Design the side plate that carries one side of a nursing bed's fixed seat section and both of its neighbours' hinges. Take the backrest hinge as datum, with x toward the foot. There, a pivot bolt with a 16 mm shoulder and an M10 thread is fixed to the plate. The thigh hinge is at x = 240 on the same level, and turns on a flanged bush 18 mm in diameter and 8 mm long. A bearer tube ends against the plate's inner face, from x = 92 to 152 and from 27 to 67 mm below the datum. Two 20 x 40 mm cross tubes end there too, centred on x = 52 and 205, from 15 mm below to 25 mm above. The drives put up to 3.8 kN on the backrest hinge and 4.4 kN on the thigh hinge, along the bed; weight adds up to 0.8 kN downward on each. 600 a year, indoors, wiped with disinfectant.

The loads act within 10 mm of the plate's own plane, so a flat plate does the job: laser-cut S235, reamed for the bush, welded to its tubes and powder-coated. The bush is 8 mm long, and that sets the thickness.

The upper edge runs level with the cross tubes' tops. A broad foot goes down over the bearer's end and passes it by 4 mm below and toward the foot, which leaves a ledge for the weld. Toward the thigh hinge the plate is only 40 mm high: 0.8 kN x 84 mm over 2,130 mm³ bends it with 32 MPa.

The backrest hinge has a plain 10.2 mm hole for the bolt's thread, and the thigh hinge an 18 mm bore for the bush. Only 6 mm of plate remain below that bore. Half the 4.4 kN on 6 x 8 mm pulls there with 46 MPa. At the other end, the bolt is relieved to 8 mm in diameter for 3 mm under its shoulder, and the far lead-in takes another 0.5 mm. So 3.8 kN on 10 x 4.5 mm presses with 84 MPa, still well under the 235 MPa at which the steel yields.

The model, in build123d:

```python
"""Seat cheek."""

from build123d import *

TILT_TUBE = (30, 50, 2)
BEARER_TUBE = (60, 40, 3)
PLATE = 8
LEAD_IN = 0.5
LIFT_BOLT = (18, 12, 25, 9.6, 3, 25, 9, 8, 5.5)
DECK_BOLT = (16, 10, 22, 8, 3, 22, 6, 6, 4.5)
RAIL_BOLT = (14, 8, 10, 6.3, 2, 20, 5, 5, 4)
BUSH_WALL = 1
LIFT_SEAT, DECK_SEAT, RAIL_SEAT = (bolt[0] + 2 * BUSH_WALL for bolt in (LIFT_BOLT, DECK_BOLT, RAIL_BOLT))
DECK_HOLE = 10.2
TILT_Z = 340
TILT_TOP = TILT_Z + TILT_TUBE[1] / 2
SEAT_BEARER_X = 50
HINGE_Z = 432
BACK_X = -72
THIGH_X = 168
DECK_TOP = 25
DECK_LOW = -15
HINGE_R = 18


def rounded(corners, grow=0):
    """A polygon with a radius at each corner that names one."""
    with BuildSketch() as outline:
        Polygon(*[corner[:2] for corner in corners], align=None)
        for corner in corners:
            if len(corner) > 2:
                fillet(outline.vertices().sort_by_distance(corner[:2])[0], corner[2])
        if grow:
            offset(amount=grow)
    return outline.sketch


def plate(outline, thickness, bores=(), holes=()):
    """A flat piece about its middle plane. Bores have a lead-in on each face, holes have none; each is (centre, diameter)."""
    with BuildPart() as piece:
        extrude(outline, thickness / 2, both=True)
        for centre, diameter in bores:
            with Locations(centre):
                Cylinder(diameter / 2, thickness, mode=Mode.SUBTRACT)
            chamfer(piece.edges(Select.LAST).filter_by(GeomType.CIRCLE), LEAD_IN)
        for centre, diameter in holes:
            with Locations(centre):
                Cylinder(diameter / 2, thickness, mode=Mode.SUBTRACT)
    return piece.part


span, low, step = THIGH_X - BACK_X, TILT_TOP - HINGE_Z - 4, SEAT_BEARER_X + BEARER_TUBE[0] / 2 + 4 - BACK_X
corners = [(-HINGE_R, DECK_TOP, 24), (-HINGE_R, DECK_LOW - 3, 12), (6, DECK_LOW - 9, 6), (6, low, 12), (step, low, 4), (step, DECK_LOW, 6),
           (span + HINGE_R, DECK_LOW, 14), (span + HINGE_R, DECK_TOP, 24)]

result = plate(rounded(corners), PLATE, [((0, 0), DECK_HOLE), ((span, 0), DECK_SEAT)])
```
